Inside a grinder, this link carries the trigger's push of 3.2 mm to a microswitch whose plunger can take only 1.0 mm. With heights from the worktop and x, y from the motor's axis, it is pushed at (0, -41.4) through a slot 4.3 x 2.9 mm at its narrowest, where its top must rest at 106.2, and the housing stops it upward at 97.2; it slides in two guides of 4.05 x 2.65 mm at (-11.5, -33.8), at 35 to 37.5 and 59.2 to 62.2, with a return spring of 4.6 mm bore, 10.5 mm long as fitted, on the upper one. The plunger's top is at (8.5, -33.8), height 68.9, and snaps after 0.5 mm; coffee fines fall down the slot and must not reach the switch, which spans x -3.9 to 15.9. In front, the housing's wall curves round (0, 18.1) at a radius of 61.0 mm, and under the lower guide the base's deck lies at 26. 300,000 a year are needed.

The stroke exceeds the plunger's travel by far, so the rod needs a spring of its own. Acetal slides well and bends repeatedly, and one moulding can hold it all.

A leaf 5.5 mm wide tapers from 1.9 to 1.1 mm and gives about 3.5 N/mm. It starts 0.8 mm above the plunger, so it bends 3.2 - 0.8 - 1.0 = 1.4 mm, with 4.9 N. At its root that makes 4.9 x 15.5 x 6 / (5.5 x 1.82²) = 25 MPa, modest for acetal.

The flat stem, 3.8 x 2.4 mm, can't turn in its guides. Chamfers bring its corners to 4.05 mm, clear of the spring's bore. A crank joins it to the head, and a 9 mm wide collar under the head makes the upper stop.

A roof sloping 30 degrees covers leaf and switch and sheds fines to the front. It lies beside the crank, so the mould needs no slide.

The model, in CadQuery:

```python
"""Push rod. Head, stop, crank, roof and flat stem. A leaf presses the plunger squarely, and bends for what is left of the stroke"""

from math import radians, tan
import cadquery as cq

DRAFT = 0.5
FRONT_R, FRONT = 63.6, 45.5
FRONT_Y = FRONT_R - FRONT
RIM = 4.5
SLEEVE_H = 119.9
BRIM = 1
END_PLAY = 0.3
POCKET_H = 17
SHOULDER = RIM + SLEEVE_H + END_PLAY + BRIM
FLOOR = SHOULDER - POCKET_H
TRAVEL = 3.5
FINGER_L = 5.7
FINGER_GAP = 0.3
SWITCH_PX = -2.5  # plunger from the switch's middle, along the switch's own x, which runs against the rod's
SWITCH_FREE = 8.9  # actuator's top at rest, above the holes
ROD_W, ROD_T, HEAD_Y, ROD_Y, STEM_X, STEM_Z = 3.8, 2.4, -41.4, -33.8, -11.5, 30.5
STEM_CHAMFER = 0.5  # leaves the stem 4.05 over its corners, in the spring's bore of 4.6
ROD_TRAVEL = TRAVEL - FINGER_GAP
HEAD_SUNK = FINGER_L - ROD_TRAVEL  # below the slot's upper end
SLOT_H = 8.5
FUNNEL_H = 3
GUIDE_W = 9
ROD_STOP = FLOOR - SLOT_H - FUNNEL_H
SWITCH_X = 6
SWITCH_Z = 60
LEAF_W, LEAF_ROOT, LEAF_TIP, NIB_W, NIB_H, NIB_GAP = 5.5, 1.9, 1.1, 4.5, 3, 0.8  # the rod's leaf, about 3.5 N/mm at its nib: the switch closes after 1.8 of the rod's 3.2
HEEL_W, HEEL_T, GUSSET = 6, 2.5, 1.5  # the block at its root, on which the spring bears
PLUNGER_X, LEAF_X, LEAF_Z = SWITCH_X - SWITCH_PX, STEM_X + HEEL_W / 2, SWITCH_Z + SWITCH_FREE + NIB_GAP + NIB_H
ROOF_T, ROOF_PITCH, ROOF_IN, ROOF_BACK, ROOF_END = 2.2, 30, 4.2, -28.5, 17.5  # the rod's roof over the switch: depth, fall, eave inside the grinder's front, rear and right edges
EAVE_Y, EAVE_Z, KNEE = ROOF_IN - FRONT, LEAF_Z + 3, ROD_STOP - ROD_T
RIDGE_Z = EAVE_Z + (ROOF_BACK - EAVE_Y) * tan(radians(ROOF_PITCH))


def beside_crank():
    """The room to the right of the rod's crank, as far as its roof reaches."""
    return (
        cq.Workplane("XZ")
        .polyline([(LEAF_X, LEAF_Z + HEEL_T), (ROOF_END, LEAF_Z + HEEL_T), (ROOF_END, KNEE), (GUIDE_W / 2, KNEE)])
        .close()
        .extrude(2 * FRONT)
    )


def rod_roof():
    """It covers leaf and switch, and sheds what comes down the slot forward, over an eave in front of the switch"""
    front = cq.Workplane(origin=(0, FRONT_Y, LEAF_Z)).circle(FRONT_R - ROOF_IN).extrude(KNEE - LEAF_Z, taper=DRAFT)
    return (
        cq.Workplane("YZ")
        .polyline([(EAVE_Y, EAVE_Z), (ROOF_BACK, RIDGE_Z), (ROOF_BACK, RIDGE_Z + ROOF_T), (EAVE_Y, EAVE_Z + ROOF_T)])
        .close()
        .extrude(FRONT, both=True)
        .intersect(beside_crank())
        .intersect(front)
    )


nib, top = PLUNGER_X - NIB_W / 2, LEAF_Z + LEAF_ROOT

head = (
    cq.Workplane(origin=(0, HEAD_Y, ROD_STOP))
    .box(ROD_W, ROD_T, FLOOR - HEAD_SUNK - ROD_STOP, centered=(True, True, False))
    .faces(">Z")
    .edges()
    .chamfer(0.4)
)
stop = cq.Workplane(origin=(0, HEAD_Y, KNEE)).box(GUIDE_W, ROD_T, ROD_T, centered=(True, True, False))

stem = (
    cq.Workplane(origin=(STEM_X, ROD_Y, STEM_Z))
    .box(ROD_W, ROD_T, LEAF_Z - STEM_Z, centered=(True, True, False))
    .edges("|Z")
    .chamfer(STEM_CHAMFER)
    .faces("<Z")
    .edges()
    .chamfer(0.4)
)

leaf = (
    cq.Workplane("XZ", origin=(0, ROD_Y, 0))
    .polyline([
        (STEM_X - HEEL_W / 2, LEAF_Z),
        (LEAF_X, LEAF_Z),
        (nib, top - LEAF_TIP),
        (nib, LEAF_Z - NIB_H),
        (nib + NIB_W, LEAF_Z - NIB_H),
        (nib + NIB_W, top),
        (LEAF_X + GUSSET, top),
        (LEAF_X, LEAF_Z + HEEL_T),
        (STEM_X - HEEL_W / 2, LEAF_Z + HEEL_T),
    ])
    .close()
    .extrude(LEAF_W / 2, both=True)
)

crank = (
    cq.Workplane(origin=(STEM_X, ROD_Y, LEAF_Z + HEEL_T))
    .rect(HEEL_W, ROD_T + 0.6)
    .workplane(offset=KNEE - LEAF_Z - HEEL_T)
    .center(-STEM_X, HEAD_Y - ROD_Y)
    .rect(GUIDE_W, ROD_T)
    .loft(ruled=True)
)

result = head.union(stop).union(stem).union(leaf).union(crank).union(rod_roof())
```
